Two battery packs ride behind a spraying drone's fuselage and drop in from above. Design the bay that holds them. Datum: the drone's centre at ground level; x right, y forward, z up, in mm.

1. It mounts on a bulkhead face at y −100, with M5 threads at x ±20 and ±120, z 473 and 567.
2. Power sockets pass that face at (±67, z 520) and need 40 mm openings; their M4 screws sit 38 mm either side.
3. Each pack is 118 by 176 mm, centred at x ±67, y −224, with its underside at z 300. It hangs by side ledges 65 mm from its centre, y −238 to −186, undersides at z 568, and by a rear rest at z 570.
4. A spring catch on each flank needs M3 screws at y −197 and −227, z 497 and 531. Above z 540 it is a flap up to 56 mm wide, whose barb reaches in over the pack's ledge, so the flank must leave it a gap.
5. Two rating plates, 54 by 84 mm, go on the rear, each with four M3 screws 45 by 74 mm apart.
6. Each pack weighs 6.7 kg; landings reach 5 g. Rain and spray mist.
7. 5,000 a year.

The packs hang by their lids, so the bay needs no floor. It is an open skirt that sheds water and lets the packs reach far below it. One moulding in PA6-GF30 makes the walls, divider, guides and posts together. Walls are 3 mm with 0.6 degrees of draft, and a slide forms the flat front wall. That one is drafted only inside, so it grows from 3.2 mm at its top to 4.3 mm at its foot. The rear wall is 4.4 mm in the middle, where it carries the handhold.

At 5 g the packs pull with 2 × 6.7 × 9.81 × 5 = 657 N, 124 mm behind the bulkhead. Over the 94 mm between screw rows that puts about 217 N on each of the four upper screws.

The side ribs stand 1.3 to 1.8 mm off a pack at their tops and close to between 0.3 and 0.7 mm at their lower ends, so it enters easily and then sits still. One row of posts, at y −212, carries the ledges at z 568. A second row just ahead rises 5 mm higher and stops the packs from sliding forward. A lip at the rear gives a handhold.

CAD program (build123d, mm):

```python
"""Battery bay."""

import math
from build123d import *

CUT = Mode.SUBTRACT
DRAFT = 1.0
CLEAR = {3: 3.4, 4: 4.5, 5: 5.5, 6: 6.6, 8: 9.0}  # ISO 273 medium clearance holes
POINT = 0.3  # height of a drill's point, in diameters
UP = (0, 0, 1)
AFT = (0, -1, 0)
BOTH = (1, -1)


def tan(degrees):
    return math.tan(math.radians(degrees))


def rect(u0, u1, v0, v1, radius=0):
    return [(u0, v0, radius), (u1, v0, radius), (u1, v1, radius), (u0, v1, radius)]


def mirrored(half):
    """A whole outline from its corners at u > 0."""
    return [*half, *[(-u, *rest) for u, *rest in reversed(half)]]


def grid(u, v):
    return [(a * u, b * v) for a in BOTH for b in BOTH]


def outline(corners, plane=Plane.XY, inset=0):
    """A sketch through corners (u, v, radius), drawn in all round by inset."""
    points = [Vector(c[0], c[1]) for c in corners]
    if sum(a.cross(b).Z for a, b in zip(points, points[1:] + points[:1])) < 0:
        return outline(corners[::-1], plane, inset)
    bends = []
    for k, point in enumerate(points):
        come, go = (point - points[k - 1]).normalized(), (points[(k + 1) % len(points)] - point).normalized()
        turn = math.atan2(come.cross(go).Z, come.dot(go))
        point += Vector(UP).cross(come + go) * inset / (1 + come.dot(go))
        radius = corners[k][2] if len(corners[k]) > 2 else 0
        reach = radius and max(radius - inset * math.copysign(1, turn), 0.5) * math.tan(abs(turn) / 2)
        bends.append((point - come * reach, point + go * reach, come, reach))
    edges = []
    for k, (start, end, come, reach) in enumerate(bends):
        edges.append(Edge.make_line(bends[k - 1][1], start))
        if reach:
            edges.append(Edge.make_tangent_arc(start, come, end))
    return plane * Face(Wire(edges))


def prism(corners, start, end, plane=Plane.XY, mode=Mode.ADD, inset=0):
    extrude(outline(corners, plane.offset(start), inset), end - start, dir=plane.z_dir, mode=mode)


def stack(corners, levels, plane=Plane.XY, mode=Mode.ADD):
    """One outline through levels (height, inset): drafts, chamfers and steps."""
    loft([outline(corners, plane.offset(height), inset) for height, inset in levels], ruled=True, mode=mode)


def pad(corners, start, end, plane=Plane.XY, mode=Mode.ADD, inset=0, draft=DRAFT, edge=0):
    """An extrusion that narrows by its draft from start to end, where it may have a chamfered edge."""
    depth = abs(end - start) - edge
    levels = [(start, inset), (start + math.copysign(depth, end - start), inset + depth * tan(draft))]
    stack(corners, levels + [(end, levels[1][1] + edge)] * bool(edge), plane, mode)


def pocket(corners, start, end, plane=Plane.XY, inset=0, draft=DRAFT, edge=0):
    pad(corners, start, end, plane, CUT, inset, draft, edge)


def boss(places, d, start, end, plane=Plane.XY, mode=Mode.ADD, draft=DRAFT):
    """Round bosses or cored holes, d across at start and narrower by the draft at end."""
    radii = [d / 2, d / 2 - abs(end - start) * tan(draft)][::1 if end > start else -1]
    with Locations(*[plane.location * Pos(u, v, (start + end) / 2) for u, v in places]):
        if draft:
            Cone(*radii, abs(end - start), mode=mode)
        else:
            Cylinder(d / 2, abs(end - start), mode=mode)


def turned(profile, plane=Plane.XY, mode=Mode.ADD):
    """A profile (radius, height, corner radius) revolved about the plane's normal."""
    section = outline(profile, Plane(plane.origin, plane.x_dir, -plane.y_dir))
    revolve(section, Axis(plane.origin, plane.z_dir), mode=mode)


def hole(at, along, d, depth, **more):
    return dict(at=tuple(at), along=tuple(along), d=d, depth=depth, **more)


def drill(holes):
    for h in holes:
        r, thread = h.get("ream", h["d"]) / 2, h.get("tap", 0) / 2
        mouth = [(thread, 0), (thread, h["tap_depth"]), (r, h["tap_depth"])] if thread else [(r, 0)]
        turned([(0, 0), *mouth, (r, h["depth"]), (0, h["depth"] + POINT * 2 * r)], Plane(h["at"], z_dir=h["along"]), CUT)


ARM_Z = 520
BODY_H = 104
BAR = 10
BULKHEAD_Y = 100
BAR_Z = (BODY_H - BAR) / 2
DECK_Z = ARM_Z + BODY_H / 2
KEEL_Z = ARM_Z - BODY_H / 2
BATTERY_X, BATTERY_Y, BATTERY_Z = 67, -224, 300
BAY_SCREWS, SOCKET_EAR, SOCKET_WINDOW = [*grid(20, BAR_Z), *grid(120, BAR_Z)], 38, 40
BAY_HALF, BAY_BACK, BAY_RIM, BAY_PEAK, BAY_TIP, BAY_WALL, BAY_DRAFT = 139.8, -327, 570, 588, 408, 3, 0.6
BAY_PLAN = mirrored([(BAY_HALF, BAY_BACK, 14), (BAY_HALF, -BULKHEAD_Y + 10)])
BAY_ROOM = mirrored([(BAY_HALF - BAY_WALL, BAY_BACK + BAY_WALL, 11), (BAY_HALF - BAY_WALL, -BULKHEAD_Y - BAY_WALL, 3)])
FLAP_Y, FLAP_HALF, FLAP_SILL, DIVIDER_Z = -212, 29, 540, 440
BAY_TOP = [(-370, BAY_RIM), (-305, BAY_RIM), (-258, BAY_PEAK), (FLAP_Y - FLAP_HALF - 4, BAY_PEAK), (FLAP_Y - FLAP_HALF - 1, FLAP_SILL),
           (FLAP_Y + FLAP_HALF + 1, FLAP_SILL), (FLAP_Y + FLAP_HALF + 4, DECK_Z + 4), (-125, DECK_Z - 0.5), (-60, DECK_Z - 0.5)]
BAY_BOTTOM = [(-60, KEEL_Z - 4), (-112, KEEL_Z - 4), (-142, BAY_TIP), (-166, BAY_TIP), (-282, 461), (-370, 455)]
BAY_GRIP = mirrored([(62, BAY_BACK + 2), (50, BAY_BACK - 28, 10)])


def bay_lean(z):
    return (BAY_PEAK + 2 - z) * tan(BAY_DRAFT)


def on_bay(x, y, z, way):
    """A plane on the bay's drafted outside."""
    return Plane(Vector(x, y, z) - Vector(way) * bay_lean(z), Vector(UP).cross(Vector(way)), Vector(way) + Vector(0, 0, -tan(BAY_DRAFT)))


RATING_PLATES = [on_bay(s * 94.5, BAY_BACK, 513, AFT) for s in BOTH]
RATING_SCREWS = grid(22.5, 37)
FLAPS = [on_bay(s * BAY_HALF, FLAP_Y, FLAP_SILL, (s, 0, 0)) for s in BOTH]
FLAP_SCREWS = [(u, v) for u in (15, -15) for v in (-9, -43)]
BAY_HOLES = [hole(plane.from_local_coords(at), -plane.z_dir, 3.2, BAY_WALL + 1)
             for planes, places in ((RATING_PLATES, RATING_SCREWS), (FLAPS, FLAP_SCREWS)) for plane in planes for at in places]
SHELL_X = 59
SHELL_Y = 88
SHELL_Z = (10, 268)
LEDGE_H = 5
LEDGE_Y = (-14, 38)
cast = False

top, front = BAY_PEAK + 2, Plane.XZ.offset(BULKHEAD_Y)
seat, stop = BATTERY_Z + SHELL_Z[1], BATTERY_Y + LEDGE_Y[1]
posts = {FLAP_Y: seat, stop + 1.2: seat + LEDGE_H}  # each pack's ledges stand on the first and behind the second
with BuildPart() as bay:
    pad(BAY_PLAN, top, BAY_TIP - 2, draft=BAY_DRAFT)
    pad(mirrored([(60, BAY_BACK + 2.5), (55, BAY_BACK - 1.2)]), BAY_RIM, 450, draft=BAY_DRAFT)
    pad(BAY_GRIP, BAY_RIM, BAY_RIM - 10, draft=2)
    pocket(mirrored([(57, BAY_BACK - 1.3), (47.5, BAY_BACK - 24, 6)]), BAY_RIM - 10, BAY_RIM, draft=1)
    with BuildPart(mode=CUT):
        pad(BAY_ROOM, top, BAY_TIP - 2, draft=BAY_DRAFT)
        pocket(rect(-2.6, 2.6, BAY_BACK, -BULKHEAD_Y), DIVIDER_Z, top, draft=0.55)  # divider
        for s in BOTH:  # guide ribs
            pocket(rect(s * (BATTERY_X - 7), s * (BATTERY_X - 2.6), BAY_BACK, BATTERY_Y - SHELL_Y - 0.2), DIVIDER_Z, 560, draft=BAY_DRAFT)
            pocket(rect(s * (BATTERY_X - 2.2), s * (BATTERY_X + 2.2), BATTERY_Y + SHELL_Y + 0.1, -BULKHEAD_Y), BAY_TIP - 3, 490, draft=BAY_DRAFT)
            for y in (-262, *posts):
                pocket(rect(s * (BATTERY_X + SHELL_X + 0.2), s * BAY_HALF, y - 2.8, y + 2.8), BAY_TIP - 3, 560, draft=BAY_DRAFT)
                pocket(rect(-s * 1.5, s * (BATTERY_X - SHELL_X - 0.3), y - 2.2, y + 2.2), DIVIDER_Z, 560, draft=BAY_DRAFT)
    prism([*BAY_TOP, *BAY_BOTTOM], -150, 150, Plane.YZ, Mode.INTERSECT)
    for y, height in posts.items():
        for x0, x1, half in ((SHELL_X + 1.4 - BATTERY_X, BATTERY_X - SHELL_X - 1.4, 1.1),
                             *[(s * (BATTERY_X + SHELL_X + 1.7), s * (BAY_HALF - 1.5), 1.35) for s in BOTH]):
            pad(rect(x0, x1, y - half, y + half), FLAP_SILL, height, draft=BAY_DRAFT)
    split(bisect_by=front)
    boss([(s * BATTERY_X, ARM_Z) for s in BOTH], SOCKET_WINDOW, 0, 5, front, CUT)
    boss([(x, ARM_Z + z) for x, z in BAY_SCREWS], CLEAR[5] + 0.2, 0, 5, front, CUT)
    boss([(a + b, ARM_Z) for a, b in grid(BATTERY_X, SOCKET_EAR)], CLEAR[4] + 0.2, 0, 5, front, CUT)
    drill([] if cast else BAY_HOLES)

result = bay.part
```
